Please design the plain bearing that carries a magnet slider on a polished stainless tube of 12 mm diameter. One sits at each end of the magnet stack. z = 0 is the stack's end face, and z points outward.

It fits in the slider's 20 mm bore. At z = 7.9 stands a flat metal spacer with a 13.4 hole, and up to 53.9 N of thrust passes from stack to spacer through your part, with no more than 0.05 mm of play. To leave no more, the last of the slider's two spacers is picked at assembly, 1.3 to 1.7 thick. A greased felt ring, 18 outside, 11.8 inside and 3 thick, must be held against the tube between bearing and spacer, lightly squeezed.

Sideways load is up to 45 N per bearing. The stack, 12.7 inside, must not touch the tube. Speed up to 500 mm/s, -10 to 60 °C. 6,000 a year.

Acetal runs well on greased, polished steel, and a ring with a recess is a simple moulding. It is 7.85 long, so 0.05 remains to the spacer at nominal sizes; the picked spacer takes up the spread in the mouldings and the stack.

The bore is 12.2 at the stack, 0.1 clear of the tube all round, and the bearing land is 5.3 long. A load of 45 N over 12 x 5.3 mm is 0.7 MPa. The outside is 19.9 for the 20 mm bore.

The outer end has an 18 mm recess, 2.55 deep, for the 3 mm felt, which the spacer squeezes by about 0.4. The rim around the recess carries the thrust: about 51 mm² for 53.9 N, or 1 MPa. A 0.4 radius rounds the recess's inner corner.

All round faces have 0.5° of draft so that the ring leaves the mould. A flat 0.3 deep on the outside keeps the gate's scar off the slider's bore.

CAD program (CadQuery, mm):

```python
"""Slider wear ring. The slider's plain bearing; z = 0 lies on the stack, and the recess takes the lubricant retainer."""

import math
import cadquery as cq

TUBE_D = 12
SLIDER_BORE = 20
STACK_OD = SLIDER_BORE - 0.1
BUSH_L, BUSH_ID, DRAFT, GATE_FLAT = 7.85, TUBE_D + 0.2, 0.5, 0.3
WIPER_OD = 18
WIPER_RECESS_L, WIPER_CORNER_R = 2.55, 0.4


def lathe(*points):
    """A half section of (diameter, z) points, ready to revolve about Z."""
    return cq.Workplane("XZ").polyline([(d / 2, z) for d, z in points]).close()


taper = 2 * math.tan(math.radians(DRAFT))
land = BUSH_L - WIPER_RECESS_L
bush = (
    lathe(
        (BUSH_ID, 0),
        (STACK_OD, 0),
        (STACK_OD - taper * BUSH_L, BUSH_L),
        (WIPER_OD + taper * WIPER_RECESS_L, BUSH_L),
        (WIPER_OD, land),
        (BUSH_ID + taper * land, land),
    )
    .revolve(360, (0, 0), (0, 1))
    .edges(cq.selectors.RadiusNthSelector(2))
    .fillet(WIPER_CORNER_R)
)

# A flat keeps the gate's scar off the slider's bore
gate_cut = (
    cq.Workplane("XY", origin=(-2, 0, 0))
    .box(2, STACK_OD, 3 * BUSH_L, centered=(False, True, True))
    .rotate((0, 0, 0), (0, 1, 0), DRAFT)
    .translate((GATE_FLAT - STACK_OD / 2, 0, 0))
)

result = bush.cut(gate_cut)
```
